Along each side of a shuttle's deck there is an open step that needs an edge member, 400 a year in all. It finishes the body's upper edge and carries a cable loom on its inner side.

Heights are from the step's sheet. The step is 1.9 mm stainless, with 5.5 mm holes along a line, at 0, ±272 and ±495 from the middle. The deck's top is at 60 and its edge lies 11.5 mm inboard of that line. At the vehicle's two ends, 1100 apart, the deck slopes down at 60 degrees over its last 9 mm, and this line should continue round the corner.

The loom hangs on clips with M5 screws at height 20, at ±90, ±290 and ±420. Expect knocks from pallets and hands. No screws may show from outside.

The member has one section over its whole 1100 mm, so I make it as an extruded 6063-T6 bar: 19 wide and 60 high, flush with the deck and 2 mm from its edge. The solid section takes knocks and holds threads anywhere. It weighs 1070 mm² x 1100 mm x 2.7 g/cm³ = 3.2 kg.

The outer top edge has the deck's bevel, 9 wide and 15.6 high, already in the extrusion. After sawing, both ends get the same bevel with a 60 degree cutter, which carries the line round the corners.

Sharp edges would cut a hand that knocks against the bar. So the section's corners have a radius of 0.5 mm from the die, and the edges of the sawn and milled ends are broken by 0.5 mm.

Five M5 threads, 12 deep, enter from below, so the screws are hidden under the step. Six more, 8 deep, in the inner face take the loom's clips; they stop well short of the outer face.

The part in CadQuery (millimetres):

```python
"""Top rail."""

import math
import cadquery as cq

X, Y, Z = cq.Vector(1, 0, 0), cq.Vector(0, 1, 0), cq.Vector(0, 0, 1)
PITCH = {3: 0.5, 4: 0.7, 5: 0.8, 6: 1, 8: 1.25, 10: 1.5, 12: 1.75}
TAP_DRILL = {3: 2.5, 4: 3.3, 5: 4.2, 6: 5, 8: 6.8, 10: 8.5, 12: 10.2}
HALF_LENGTH = 550
DECK_Z = 196
BEVEL, BEVEL_ANGLE = 9, 60
BEVEL_DROP = BEVEL * math.tan(math.radians(BEVEL_ANGLE))
LEDGE_Z = 136
TOP_RAIL_W, TOP_RAIL_SCREWS_Y = 19, (-495, -272, 0, 272, 495)
RAIL_CLIPS_Y, RAIL_CLIP_Z = (-420, -290, -90, 90, 290, 420), 156
TOP_RAIL_EDGE = 0.5  # for hands: the radius of the section's corners, and the break on the edges of the ends


def drill(plane, spots, d, depth):
    return cq.Workplane(plane).pushPoints(spots).circle(d / 2).extrude(depth)


def tap(body, plane, spots, m, depth):
    """Blind threads, drilled two pitches deeper."""
    body = body.cut(drill(plane, spots, TAP_DRILL[m], depth + 2 * PITCH[m]))
    return body.cut(drill(plane, spots, m, depth))


def both_ways(half):
    """Corners on the right, followed by their mirror images."""
    return [*half, *[(-x, y) for x, y in reversed(half)]]


def top_rail_section():
    w, h = TOP_RAIL_W / 2, DECK_Z - LEDGE_Z
    return [(-w, 0), (w, 0), (w, h - BEVEL_DROP), (w - BEVEL, h), (-w, h)]


def top_rail_end_edges(end):
    """A point on each edge of one end, and the ways that the edge's two faces look. end: Y or -Y."""
    w, h, foot = TOP_RAIL_W / 2, DECK_Z - LEDGE_Z, end * HALF_LENGTH
    knee, top = foot + Z * (h - BEVEL_DROP), foot - end * BEVEL + Z * h
    slope, bevel = [(way * BEVEL_DROP + Z * BEVEL).normalized() for way in (end, X)]
    return [(foot, end, -Z), (knee, end, slope), (top, slope, Z), (foot + X * w, end, X), (foot - X * w, end, -X),
            (knee + X * w, slope, bevel), (knee - X * w, slope, -X)]


def break_edge(body, at, a, b):
    """Cuts a flat along the edge through that point, between faces that look toward a and b."""
    way, half = (a + b).normalized(), a.getAngle(b) / 2
    plane = cq.Plane(origin=at - way * (TOP_RAIL_EDGE * math.sin(half)), xDir=a.cross(b), normal=way)
    return body.cut(cq.Workplane(plane).box(120, 4, 2, centered=(True, True, False)))


def make_top_rail():
    """An extruded bar that carries the deck's bevel round the corner."""
    h = DECK_Z - LEDGE_Z
    rail = (
        cq.Workplane("XZ")
        .workplane(offset=-HALF_LENGTH)
        .polyline(top_rail_section())
        .close()
        .extrude(2 * HALF_LENGTH)
        .edges("|Y")
        .fillet(TOP_RAIL_EDGE)
    )
    side = (
        cq.Workplane("YZ")
        .workplane(offset=-TOP_RAIL_W)
        .polyline(both_ways([(HALF_LENGTH, 0), (HALF_LENGTH, h - BEVEL_DROP), (HALF_LENGTH - BEVEL, h)]))
        .close()
        .extrude(2 * TOP_RAIL_W)
    )
    rail = rail.intersect(side)
    for edge in top_rail_end_edges(Y) + top_rail_end_edges(-Y):
        rail = break_edge(rail, *edge)
    rail = tap(rail, cq.Plane.named("XY"), [(0, y) for y in TOP_RAIL_SCREWS_Y], 5, 12)
    back = cq.Plane.named("YZ", origin=(-TOP_RAIL_W / 2, 0, 0))
    return tap(rail, back, [(y, RAIL_CLIP_Z - LEDGE_Z) for y in RAIL_CLIPS_Y], 5, 8)


result = make_top_rail()
```
